Used pipette tips fall into a bag that hangs in a plastic box, and a loose ring has to hold the bag's mouth open and let go when a gloved hand lifts it. The box has a flat rim, 214 x 166 mm, with an upright collar 4.5 mm high on it; the collar measures 205.2 x 157.2 mm outside at its foot with corner radii of 25.6 mm, and narrows by 0.2 mm a side toward the top. The bag's thin film is folded over the collar and gathers in pleats, the ring is wiped with disinfectant, and 250 are needed a year.

Weight and a close fit can hold thin film, so no clip or spring is needed. The ring is bent from 5 mm stainless wire into a rounded rectangle. About 700 mm of wire weighs 0.11 kg, which keeps it down on the rim, and the wire is thick enough to pick up in gloves.

Its inside is 206 x 158 mm with 26 mm corners. The wire is round and comes nearest to the collar at half its height, 2.5 mm above the rim. That leaves 0.5 mm a side once the ring is down and 0.6 mm as it passes the collar's top, so the ring starts easily and nips the film where its pleats pile up; elsewhere its weight holds the film on the rim. It stands 0.5 mm higher than the collar and 1 mm over the rim all round, where fingers can catch it.

The inner bend radius is about five wire diameters, an easy bend. The ends meet in the middle of one long side. The ring carries no pull, so they could stay unjoined, but square-cut ends have sharp edges that can tear a glove or the bag, and a wipe cannot reach into a slit of 0.6 mm between them. So they are butt-welded, and the weld is ground flush with the 5 mm wire all round, which also keeps the 0.5 mm to the collar free of a bead.

The model, in build123d:

```python
"""Bag ring."""

from build123d import *

WASTE_RIM = (214, 166)


def outline(*corners):
    """A sketch through corners (u, v); a third number rounds that corner."""
    with BuildSketch() as sketch:
        Polygon(*[c[:2] for c in corners], align=None)
        for u, v, radius in (c for c in corners if len(c) == 3 and c[2]):
            fillet(sketch.vertices().sort_by_distance((u, v, 0))[0], radius)
    return sketch.sketch


def rect(u0, u1, v0, v1, radius=0):
    (u0, u1), (v0, v1) = sorted((u0, u1)), sorted((v0, v1))
    return outline((u0, v0, radius), (u1, v0, radius), (u1, v1, radius), (u0, v1, radius))


def pad(wide, high, radius=0, at=(0, 0)):
    return rect(at[0] - wide / 2, at[0] + wide / 2, at[1] - high / 2, at[1] + high / 2, radius)


def discs(d, *spots):
    with BuildSketch() as sketch, Locations(*(spots or [(0, 0)])):
        Circle(d / 2)
    return sketch.sketch


WASTE_WIRE = 5
RING_SIZE, RING_BEND = (WASTE_RIM[0] - 3, WASTE_RIM[1] - 3), 28.5

with BuildPart() as ring:  # the wire's ends are butt-welded in the middle of a long side, and ground flush
    path = pad(*RING_SIZE, RING_BEND).wire()
    sweep(Plane(path @ 0, z_dir=path % 0) * discs(WASTE_WIRE), path)

result = ring.part
```
